In a drone's arm hinge a sliding lock bar is pushed outward by two springs. I need the fixed piece that they push against. Take its centre as datum.

It sits between two cheeks 15 mm apart, each 4.5 mm thick, and an M3 x 10 button-head screw comes through each cheek on its axis. The bar's axis lies 17 mm away when locked. The springs, 4.2 mm outside, run 4.5 mm either side of the middle and must then be 13 mm long, starting 1.7 mm from the bar's axis. Between them a 3 mm shoulder screw, fixed in the bar, slides through this piece. Its 5 mm head lies behind, its underside 4.7 mm from the datum when locked, and must stop the bar after 1.2 mm more outward travel.

At full pull the springs press with 15 N, and 2.5 mm dowels inside them hit this piece. Outdoor use; 12,000 a year.

Since the piece spans two cheeks with a screw at each end, a turned spacer does the job: 6061 bar, 8 mm across and 14.9 long in the 15 mm gap, tapped M3 right through and anodised.

The springs need flat seats. Their distance follows from 17 - 1.7 - 13 = 2.3 mm from the axis, so two 4.5 mm spot faces are cut to that depth. They also take the dowels at the end of the pull.

A 3.2 mm cross hole guides the shoulder screw. Behind, a 5.4 mm counterbore puts the head's seat at 4.7 - 1.2 = 3.5 mm from the axis, which gives the 1.2 mm of extra travel. The cheek screws' tips end 2 mm from the middle, 0.5 mm clear of the sliding shank.

CAD program (CadQuery, mm):

```python
"""Spring anchor."""

import cadquery as cq

CLEAR = {2.5: 2.7, 3: 3.2}  # screw holes, fine series
BAR_X = 28.5
ANCHOR_X, ANCHOR_D, ANCHOR_L = 11.5, 8, 14.9
SPRING_PITCH = 9
SPRING_SEAT_D, BAR_SEAT, ANCHOR_SEAT = 4.5, 1.7, 2.3  # spot faces, from each axis
STOP_D = 3
STOP_L = 20
STOP_SEAT_D = 5.4
TAKE_UP = 1.2  # the springs can drive the bar so much further outward than its locked place, which takes up play and wear
STOP_SEAT = STOP_L + BAR_SEAT + ANCHOR_X - BAR_X - TAKE_UP  # behind the anchor's axis
EDGE = 0.3  # lead-in and edge chamfers on turned pieces

anchor = (
    cq.Workplane("XY")
    .circle(ANCHOR_D / 2)
    .extrude(ANCHOR_L / 2, both=True)
    .edges("%CIRCLE and (>Z or <Z)")
    .chamfer(EDGE)
    .faces(">Z")
    .workplane(origin=(0, 0, 0))
    .hole(3)  # M3 through
    .copyWorkplane(cq.Workplane("YZ", origin=(ANCHOR_SEAT, 0, 0)))
    .pushPoints([(0, -SPRING_PITCH / 2), (0, SPRING_PITCH / 2)])
    .circle(SPRING_SEAT_D / 2)
    .cutBlind(ANCHOR_D)
    .copyWorkplane(cq.Workplane("ZY", origin=(-ANCHOR_D / 2, 0, 0)))
    .pushPoints([(0, 0)])
    .cboreHole(CLEAR[STOP_D], STOP_SEAT_D, ANCHOR_D / 2 - STOP_SEAT)
)

result = anchor
```
